One piece closes the front bearing of a tilting shaft and carries an electrical socket on the same axis.

Datum is the flat face it bolts to. That face has a 55 mm bearing seat and six M5 threads evenly spaced on a 33 mm radius, one of them straight above the axis. In front of the face, the flat top of the block below lies 41 mm under the axis. The bearing's outer ring begins 2 mm inside the face and pushes outward with up to about 0.7 kN; the cap must hold it there. The shaft's end lies level with the ring and turns.

The socket has a 36 mm square flange with M3 screws at ±14.5 mm both ways. Its 20.6 mm barrel reaches 4 mm behind the flange. Its leads come as one 2.5 mm cable, which rises from below, 11 mm left of the axis seen from the front and with its middle 2 mm in front of the datum face, and must reach the back of the socket without touching the shaft. The front is visible. Dry room, 40 pieces a year.

The cap is a round lid with a spigot, so I turn it from 6061-T6, then mill one groove and drill the screw holes.

The spigot is 54.97 mm in diameter and 2 mm long. It centres in the seat and meets the bearing's outer ring. Inside it a 48 mm pocket leaves a wall 3.5 mm thick. Its end, less a 0.5 mm chamfer, is a land 3 mm wide that touches only the outer ring.

The pocket is 6 mm deep. The leads spread out there behind the socket, in front of the shaft's end. The pocket is open to the turning shaft and its shape doesn't hold them off, so I bond them flat to its floor with neutral-cure silicone of the alkoxy type, which doesn't corrode copper. The leads are soldered and the socket is screwed into the cap first, then the cable is drawn back down its groove until no loop is left behind the socket. The silicone stands no higher than the cable and cures for a day before the cap goes on. Even at the cable's full 2.5 mm, that leaves 3.5 mm to the shaft. To change the socket, the cap must come off first; as it holds the bearing, the shaft is unloaded before that. A groove 5.2 mm wide brings the cable in from below at 11 mm left.

The flange is 9 mm thick, which leaves 5 mm in front of the pocket for the socket's M3 threads and its 21 mm hole. The M5 heads are sunk 5.4 mm. At 80 mm diameter, 2 mm of metal remains outside their counterbores, and the rim clears the block below by 1 mm.

The model, in build123d:

```python
"""Socket cap. The shaft's axis is y and z is up; the datum face lies at y = -71, and the front looks toward -y."""

import math
from build123d import *

FRONT = (0, -1, 0)
SUNK = (Align.CENTER, Align.CENTER, Align.MAX)
CUT = Mode.SUBTRACT


def polar(r, angle):
    return r * math.cos(math.radians(angle)), r * math.sin(math.radians(angle))


def ring(r, count, first=0):
    return [polar(r, first + 360 * k / count) for k in range(count)]


def pairs(*points):
    """Each point and its mirror image in the first coordinate."""
    return [(side * u, v) for u, v in points for side in (-1, 1)]


CLEAR = {3: 3.4, 4: 4.5, 5: 5.5, 6: 6.6, 8: 9}
COUNTERBORE = {3: 6.5, 4: 8, 5: 10, 6: 11, 8: 14.5}
HEAD = {3: 5.5, 4: 7, 5: 8.5, 6: 10, 8: 13}
SINK = {d: d + 0.4 for d in HEAD}  # depth of a counterbore
PLAY = 0.03  # comes off a spigot's diameter
LEAD_IN = 0.5
SOCKET_HOLE = 21
CASE_Y0 = -54
CHEEK_Y = CASE_Y0 - 17
ROLL_BEARING = (30, 55, 13)
BEARING_CAP_T, SOCKET_CAP_D, BEARING_CAP_SCREWS = 9, 80, ring(33, 6, 30)
TEST_SOCKET_SCREWS = pairs((14.5, 14.5), (14.5, -14.5))
FRONT_CABLE = (-11, CHEEK_Y - 2)


def at_y(y):
    """Its sketch lies in x and z, and extrudes toward the front."""
    return Plane.XZ.offset(-y)


def spots(points, way, level):
    """Places on a face that looks along way, at that coordinate; the points give the other two coordinates."""
    axis = [abs(v) for v in way].index(1)
    return [Plane(origin=(*p[:axis], level, *p[axis:]), z_dir=way).location for p in points]


def holes(places, *steps):
    """Round holes; each step is a diameter and its depth."""
    with Locations(*places):
        for d, depth in steps:
            Cylinder(d / 2, depth, align=SUNK, mode=CUT)


def counterbored(places, d, through, sink=None):
    holes(places, (CLEAR[d], through), (COUNTERBORE[d], sink or SINK[d]))


def revolved(points, axis=Axis.Z, mode=Mode.ADD):
    """A turned shape from corners (radius, along), or (radius, along, chamfer)."""
    corners = []
    for before, point, after in zip(points[-1:] + points[:-1], points, points[1:] + points[:1]):
        here = Vector(*point[:2])
        corners += [here + (Vector(*p[:2]) - here).normalized() * point[2] for p in (before, after)] if len(point) > 2 else [here]
    plane = Plane.XZ if axis == Axis.Z else Plane.XY if axis == Axis.Y else Plane((0, 0, 0), (0, 1, 0), (0, 0, -1))
    with BuildSketch(plane) as section:
        with BuildLine():
            Polyline(*corners, close=True)
        make_face()
    revolve(section.sketch, axis, mode=mode)


def band(u0, u1, v0, v1, corner=0, mode=Mode.ADD):
    """A rectangle between its four sides."""
    with Locations(((u0 + u1) / 2, (v0 + v1) / 2)):
        if corner:
            RectangleRounded(abs(u1 - u0), abs(v1 - v0), corner, mode=mode)
        else:
            Rectangle(abs(u1 - u0), abs(v1 - v0), mode=mode)


face, spigot = CHEEK_Y - BEARING_CAP_T, (ROLL_BEARING[1] - PLAY) / 2
with BuildPart() as cap:
    # the leads are bonded flat to the pocket's floor, clear of the turning shaft
    revolved([(SOCKET_HOLE / 2, face, 0.3), (SOCKET_CAP_D / 2, face, 0.8), (SOCKET_CAP_D / 2, CHEEK_Y, 0.3), (spigot, CHEEK_Y), (spigot, CHEEK_Y + 2, LEAD_IN),
              (24, CHEEK_Y + 2), (24, CHEEK_Y - 4), (SOCKET_HOLE / 2, CHEEK_Y - 4)], Axis.Y)
    with BuildSketch(at_y(CHEEK_Y + 2)):  # cable groove
        band(FRONT_CABLE[0] - 2.6, FRONT_CABLE[0] + 2.6, -SOCKET_CAP_D / 2, -10)
    extrude(amount=6, mode=CUT)
    counterbored(spots(BEARING_CAP_SCREWS, FRONT, face), 5, BEARING_CAP_T)
    holes(spots(TEST_SOCKET_SCREWS, FRONT, face), (3, BEARING_CAP_T))  # M3

result = cap.part
```
